We need the drive-end hub of an anchor winch drum, 250 a year. It joins flange to core tube and is the female half of the clutch.

Measure from the flange's inner face, inward positive.

- Flange: 6.35 mm 316 plate with an 86 mm hole, lying from 0 to -6.35.
- Core tube, 316: a 40.95 mm end from 15 to 25.5, then a 43 mm shoulder.
- Clutch cone, bronze: 20° half angle, 76 mm across at -2.75, narrowing inward to 13.25. It must keep seating as it wears.

The clutch carries 110 N m with about 5 kN of thrust, and roughly three times both if the motor stalls. The rope pulls up to 4 kN. Everything is wet with salt water. The finished drum is too wide for our lathe.

The hub is welded to 316 on both sides and sits in salt water, so it is 316 too, turned from bar.

The seat opens at 78 mm and runs 20.5 mm deep. That leaves 2.75 mm of taper outside the cone's large end and 1.75 mm beyond its small end, so a worn cone can move in without bottoming on the tube.

An 85.8 mm spigot, 5.5 mm long, centres the flange with 0.2 mm of clearance. It ends 0.85 mm short of the flange's outer face. The 41 mm bore takes the tube's end, and the hub's nose meets the tube's shoulder at 45 mm diameter, which leaves a 1 mm land for the weld.

The outside narrows with the seat, from 90 to 71 mm, and keeps 6 to 8 mm of wall round it inside the flange. Seat, bore and spigot are turned in one chucking. Welding pulls the seat, so it is ground true afterwards.

The model, in FreeCAD:

```python
"""Drum hub. z = 0 is the spigot's outer end and z points inward, so the flange's inner face is at z = 5.5."""

from math import radians, tan
import FreeCAD as App
import Part
from FreeCAD import Vector

HUB_D, HUB_TOP_D, HUB_H = 90, 71, 19.5
NOSE_D, NOSE_TOP_D, NOSE_H = 67, 45, 6
SPIGOT_D = 86
SPIGOT_L = 5.5
WELD_GAP = 0.2
SEAT_D, SEAT_DEPTH, CONE_ANGLE = 78, 20.5, 20  # too steep for bronze to wedge in it
TUBE_END_D = 41
HUB_L = SPIGOT_L + HUB_H + NOSE_H
TAPER = tan(radians(CONE_ANGLE))

spigot_r = (SPIGOT_D - WELD_GAP) / 2
profile = [
    (SEAT_D / 2, 0),
    (spigot_r, 0),
    (spigot_r, SPIGOT_L),
    (HUB_D / 2, SPIGOT_L),
    (HUB_TOP_D / 2, SPIGOT_L + HUB_H),
    (NOSE_D / 2, SPIGOT_L + HUB_H),
    (NOSE_TOP_D / 2, HUB_L),
    (TUBE_END_D / 2 + 0.4, HUB_L),
    (TUBE_END_D / 2, HUB_L - 0.4),
    (TUBE_END_D / 2, SEAT_DEPTH),
    (SEAT_D / 2 - TAPER * SEAT_DEPTH, SEAT_DEPTH),
]
points = [Vector(r, 0, z) for r, z in profile]
face = Part.Face(Part.makePolygon(points + points[:1]))

result = face.revolve(Vector(0, 0, 0), Vector(0, 0, 1), 360)
Part.show(result)
```
